A lift cart's lower frame has two side rails, 30 mm high, whose inner faces are 670 mm apart. Two identical members join them, flush top and bottom. Measured sideways from the cart's middle, the rear one carries a 30 mm square post at +195 and −195 mm. One post may bring 2.5 kN while the other brings 1.0 kN. A battery tray 440 mm wide adds 0.3 kN along the middle. The front one takes a pump cradle from below, on two M6 screws at −95 and −55 mm, which can be reached only from underneath. A motor plate and a charger's mounting bar are welded to its front face. The frame is welded and then coated, and works in warm, wet air. 600 are needed a year.

The member is a short beam with welds at both ends, so stock box tube in S235, sawn to 670 mm, does the job. A 30 × 30 section is flush with the side rails and gives each post a seat of its own width.

The cradle's screws need thread in a thin wall that nobody can reach behind. Two 9 mm holes in the underside take M6 blind rivet nuts. Both members get them, so that there is only one part to saw and stock.

Those holes lie on the stretched side and make the weakest section. With the heavy post next to them, the end reaction is (2.5 × 530 + 1.0 × 140) / 670 + 0.15 = 2.3 kN, and the moment at the nearer hole is about 305 N m. A 2.5 mm wall leaves 1.7 cm³ there, so the stress is about 180 MPa against a yield of 235, with the ends taken as free to turn.

There is also a 4 mm hole in the middle of the underside.

The part in OpenSCAD (millimetres):

```openscad
// Cross rail.

$fn = 96;

FRAME_TUBE = [30, 30, 2.5, 4];  // width, height, wall, corner radius
VENT = 4;  // lets the air out of closed tubes
NUT_HOLE = 9;
FRAME_W = 730;
TUBE = FRAME_TUBE[0];
CRADLE_Y = -75;
CRADLE_SCREWS = 40;
SIDES = [-1, 1];
eps = 0.01;

// A hole downwards from the middle of the tube, at x.
module drill(d, depth, x) {
    translate([x, 0, -depth])
        cylinder(d = d, h = depth);
}

module rounded_rectangle(w, h, r) {
    offset(r = r)
        square([w - 2 * r, h - 2 * r], center = true);
}

// A length of box tube along x, about its middle.
module box_tube(section, length) {
    w = section[0];
    h = section[1];
    wall = section[2];
    corner = section[3];
    difference() {
        rotate([90, 0, 90])
            linear_extrude(length, center = true)
                difference() {
                    rounded_rectangle(w, h, corner);
                    rounded_rectangle(w - 2 * wall, h - 2 * wall, corner - wall);
                }
        drill(VENT, h / 2 + eps, 0);
    }
}

difference() {
    box_tube(FRAME_TUBE, FRAME_W - 2 * TUBE);
    for (end = SIDES)
        drill(NUT_HOLE, TUBE, CRADLE_Y + end * CRADLE_SCREWS / 2);  // pump cradle
}
```
